Both ends of each tilt chain need a fitting to pull them tight. Take the chain's end pin as zero, lying across, with "up" toward the anchor plate.

The chain is a triplex ANSI 120H with strands 48.87 mm apart, an 11.11 mm pin and inner links 36.4 mm wide over their plates. Its last outer link stays on the pin: 12.45 mm of plate between the strands, the outermost plates' inner faces at ±67.1 mm, their ends rounded at 16.5 mm about the pin.

Two M20 studs come down from the anchor plate at ±30 mm, in line with the pin. The plate's underside is 94.6 mm up, and we want about 20 mm of take-up. The rim's round surface is 18 mm from the pin's axis; about 30 mm higher up it comes nearest to the upright plane through the pin, at 17.4 mm. Pull is at most 210 kN. 40 a year.

The fitting replaces an inner link in all three strands, so the pull stays even across the chain. Two slots 14.3 mm wide leave three tongues of 34.6 mm, with about 0.9 mm of play at each link plate. The slots go 22 mm past the pin to clear the plates' rounded ends.

The rim sets the thickness: 34 mm leaves 0.4 mm. Beside the 11.2 mm pin hole that leaves 22.8 × 103.8 mm, at 89 MPa under 210 kN. The pin bears at 182 MPa. Tempered 42CrMo4 suits both that and the M20 threads, whose studs see 105 kN each.

The top ends 73.6 mm above the pin, for 21 mm of take-up. The threads are 32 mm deep, and their drilled ends stop short of the slots. A sawn flat bar, milled to 34 mm thick because a 35 mm bar would touch the rim, then slotted on the mill, drilled and tapped, needs no special tooling.

The model, in CadQuery:

```python
"""Chain clevis."""

import math
import cadquery as cq

SIDES = (1, -1)  # either side of the middle, along x


def polar(r, angle):
    return r * math.cos(math.radians(angle)), r * math.sin(math.radians(angle))


PITCH = 38.1
STRAND = 48.87
LINK_H = 36
DRUM_R = 743
RIM = dict(w=22, h=150)
LINKS = 63
CHAIN_R = DRUM_R + RIM["w"] + LINK_H / 2
LINK_ANGLE = 2 * math.degrees(math.asin(PITCH / 2 / CHAIN_R))
ROLLERS = [(k - LINKS / 2) * LINK_ANGLE for k in range(LINKS + 1)]
STUD_X = 30
CLEVIS = (135, 34, 44)
END_PIN = (polar(CHAIN_R, ROLLERS[-1])[1], -polar(CHAIN_R, ROLLERS[-1])[0])
STUD_D = 20
STUD_IN = 28
FORK_SLOT, FORK_DEPTH, CLEVIS_PIN = 14.287, 22, 11.2
TONGUE_W = STRAND - FORK_SLOT
THREAD = {3: (0.5, 2.5, 3.4), 4: (0.7, 3.3, 4.5), 5: (0.8, 4.2, 5.5), 6: (1, 5, 6.6), 8: (1.25, 6.8, 9), 10: (1.5, 8.5, 11), 12: (1.75, 10.2, 13.5), 16: (2, 14, 17.5), 20: (2.5, 17.5, 22), 24: (3, 21, 26)}


def blind_thread(d, deep):
    """What drill and tap take out below z = 0."""
    pitch, drill, _ = THREAD[d]
    return (
        cq.Workplane("XZ")
        .polyline([(0, 0), (d / 2, 0), (d / 2, -deep), (drill / 2, -deep), (drill / 2, -deep - 3 * pitch), (0, -deep - 3 * pitch - 0.3 * drill)])
        .close()
        .revolve(360, (0, 0, 0), (0, 1, 0))
    )


CLEVIS_TOP = CLEVIS[2] - END_PIN[1]
CLEVIS_TAPS = [(s * STUD_X, 0, CLEVIS_TOP) for s in SIDES]


def make_chain_clevis():
    """Three tongues take the place of the chain's last inner link; the pin lies on x."""
    w, t, _ = CLEVIS
    fork = cq.Workplane("XY", origin=(0, 0, FORK_DEPTH))
    slots = fork.pushPoints([(s * STRAND / 2, 0) for s in SIDES]).rect(FORK_SLOT, t).extrude(-2 * FORK_DEPTH)
    ends = fork.pushPoints([(s * (STRAND + TONGUE_W / 2 + 5), 0) for s in SIDES]).rect(10, t).extrude(-2 * FORK_DEPTH)
    pin = cq.Workplane("YZ").circle(CLEVIS_PIN / 2).extrude(w / 2, both=True)
    clevis = (
        cq.Workplane("XY", origin=(0, 0, -t / 2))
        .box(w, t, CLEVIS_TOP + t / 2, centered=(True, True, False))
        .cut(slots)
        .cut(ends)
        .cut(pin)
    )
    for tap in CLEVIS_TAPS:
        clevis = clevis.cut(blind_thread(STUD_D, STUD_IN + 4).translate(tap))
    return clevis


result = make_chain_clevis()
```
